The elbow of a robot's arm turns on one pin, and the actuator that raises the arm pulls on that same pin, outside the joint.

Distances are from the joint's mid-plane:
- Two link plates with 16 mm bushes have their outer faces at 44.45 mm on each side; the bushes end at 42.75 mm.
- Between them, the boom's sleeve has a 16 mm bore. A hand screw presses on the pin there, so pin and boom turn together.
- On the left, the actuator's eye is centred at 74.5 mm. It is 16 mm wide with a 12 mm bore, and swivels.
- The actuator pushes or pulls with up to 4,000 N, square to the pin.
- The elbow swings 80°, slowly, outdoors.
- The pin must come out to the left with hand tools.

40 a year.

The actuator pulls on an overhang, and that decides the pin. From the eye's centre to the bush's end is 31.75 mm, so 4,000 N bends the 16 mm shank with 127 N·m. On 399 mm³ that is 318 MPa. Mild steel would yield; quenched and tempered 42CrMo4 has about twice that strength.

A 24 mm collar fills the gap between plate and eye. It stiffens the overhang and sets the eye's position. Beyond it the pin steps down to 12 mm for the eye. There the lever is only 8 mm, and the stress about 190 MPa. A groove takes a clip that keeps the eye on.

The corner between shank and collar has a 1 mm radius. The lever there is still 29.75 mm and the stress 298 MPa, which a sharp corner would nearly triple on the spot, so repeated lifts could crack the pin and drop the arm. With the radius the peak is about 1.9 × 298 = 570 MPa, below this steel's yield of some 750 MPa. A lift loads the pin one way, so the stress swings by 285 MPa to each side of its mean, and the turned steel bears that over 100,000 times. Outside the bush the plate's bore is 18 mm, which leaves room for the radius: even with the collar against the plate, it ends 0.7 mm short of the bush.

The shank is 89.5 mm long, 0.3 mm more than the plates at each side, so the joint can't be clamped tight. Its far end has an M6 thread, 16 mm deep, for a screw and washer. Take these and the actuator off, loosen the hand screw, and the pin draws to the left. It is turned in two set-ups and blackened.

CAD program (build123d, mm):

```python
"""Elbow pin. Its left end carries the shoulder actuator's eye.

z runs to the left; the joint's mid-plane lies at z = -58.9.
"""

import math
from build123d import *

T13 = 12.7
INCH = 25.4
PITCH = {3: 0.5, 4: 0.7, 5: 0.8, 6: 1, 8: 1.25, 10: 1.5, 14: 1.5}  # metric threads, coarse but for M14
RUN = 0.04
LOOSE = 0.3  # between cut, bent or extruded faces
Z = Vector(0, 0, 1)
LINK_IN = 1.25 * INCH
LINK_OUT = LINK_IN + T13
PIVOT_D, STUD_D, EYE_W, COLLAR = 16, 12, 16, 7.5  # shank, seat of the eye, width of the eye, z where the collar ends
JACK_Y = -74.5


def frame(origin, z, x=None):
    return Plane(origin=origin, z_dir=z, x_dir=x).location


def rounded(points):
    """Lines and tangent arcs through (x, y) or (x, y, radius)."""
    spots, edges = [Vector(*p[:2]) for p in points], []
    last = spots[0]
    for before, here, after, point in zip(spots, spots[1:], spots[2:] + [None], points[1:]):
        start = end = here
        if after is not None and len(point) > 2 and point[2]:
            back, on = (before - here).normalized(), (after - here).normalized()
            half = math.acos(back.dot(on)) / 2
            start, end = here + back * (point[2] / math.tan(half)), here + on * (point[2] / math.tan(half))
        if (start - last).length > 1e-6:
            edges.append(Edge.make_line(last, start))
        if start != end:
            edges.append(Edge.make_three_point_arc(start, here + (back + on).normalized() * (point[2] / math.sin(half) - point[2]), end))
        last = end
    return edges


def outline(points, plane=Plane.XY):
    """A closed shape with rounded corners."""
    seam = ((points[0][0] + points[-1][0]) / 2, (points[0][1] + points[-1][1]) / 2)
    face = Face(Wire(rounded([seam, *points, seam]))).clean()
    return plane * (face if face.normal_at().Z > 0 else -face)


def contour(steps, inside=False):
    """The (radius, z) corners of turned steps (diameter, from, to[, chamfer at from, chamfer at to])."""
    points, way = [], 1 if inside else -1
    for d, start, end, first, last in ((*s, 0, 0)[:5] for s in steps):
        points += [(d / 2 + way * first, start), (d / 2, start + first), (d / 2, end - last), (d / 2 + way * last, end)]
    return [p for p, q in zip(points, [None] + points) if p != q]


def turned(outside, inside=None):
    """Half the section of a turned piece."""
    hollow = contour(inside, True) if inside else [(0, outside[0][1]), (0, outside[-1][2])]
    return outline(contour(outside) + hollow[::-1], Plane.XZ)


def cut_round(profile, spots, along):
    tool = Solid.revolve(outline([(0, 0), *profile, (0, profile[-1][1])] if profile[-1][0] else [(0, 0), *profile], Plane.XZ), 360, Axis.Z)
    add([tool.moved(frame(spot, along)) for spot in spots], mode=Mode.SUBTRACT)


def tapped(size, spots, depth, along=-Z):
    """Blind threads; the tap drill goes three pitches further."""
    core, floor = round(size - PITCH[size], 1) / 2, depth + 3 * PITCH[size]
    cut_round([(size / 2, 0), (size / 2, depth), (core, depth), (core, floor), (0, floor + 0.6 * core)], spots, along)


def clipped_end(start, d=STUD_D, groove=9, width=1.15):
    """A pin's end with the groove for a DIN 6799 clip."""
    return [(groove, start, start + width), (d - RUN, start + width, start + 3, 0, 0.5)]


STUD_EYE = COLLAR + 0.1 + EYE_W / 2
ELBOW_COLLAR = -JACK_Y - STUD_EYE - LINK_OUT - LOOSE
ELBOW_GRIP = 2 * (LINK_OUT + LOOSE)
PIN_THREAD = 16
CORNER_R = 1  # between shank and collar, against fatigue; it lies in the plate's 18 mm bore, outside the bush
EYE_STEPS = [(STUD_D - RUN, COLLAR, COLLAR + EYE_W + 0.2), *clipped_end(COLLAR + EYE_W + 0.2)]
ELBOW_PIN_STEPS = [(PIVOT_D - RUN, -ELBOW_COLLAR - ELBOW_GRIP, -ELBOW_COLLAR, 1, 0), (24, -ELBOW_COLLAR, COLLAR, 0.3, 2), *EYE_STEPS]


def pin(steps, thread=None):
    with BuildPart() as bar:
        revolve(turned(steps), Axis.Z)
        if thread:
            tapped(thread, [(0, 0, steps[-1][2])], PIN_THREAD)
    return bar.part


with BuildPart() as bar:
    add(pin(ELBOW_PIN_STEPS))
    rims = bar.edges().filter_by(GeomType.CIRCLE).filter_by_position(Axis.Z, -ELBOW_COLLAR - 0.1, -ELBOW_COLLAR + 0.1)
    fillet(rims.sort_by(SortBy.LENGTH)[0], CORNER_R)  # the smaller one is the shank's
    tapped(6, [(0, 0, ELBOW_PIN_STEPS[0][1])], PIN_THREAD, Z)

result = bar.part
```
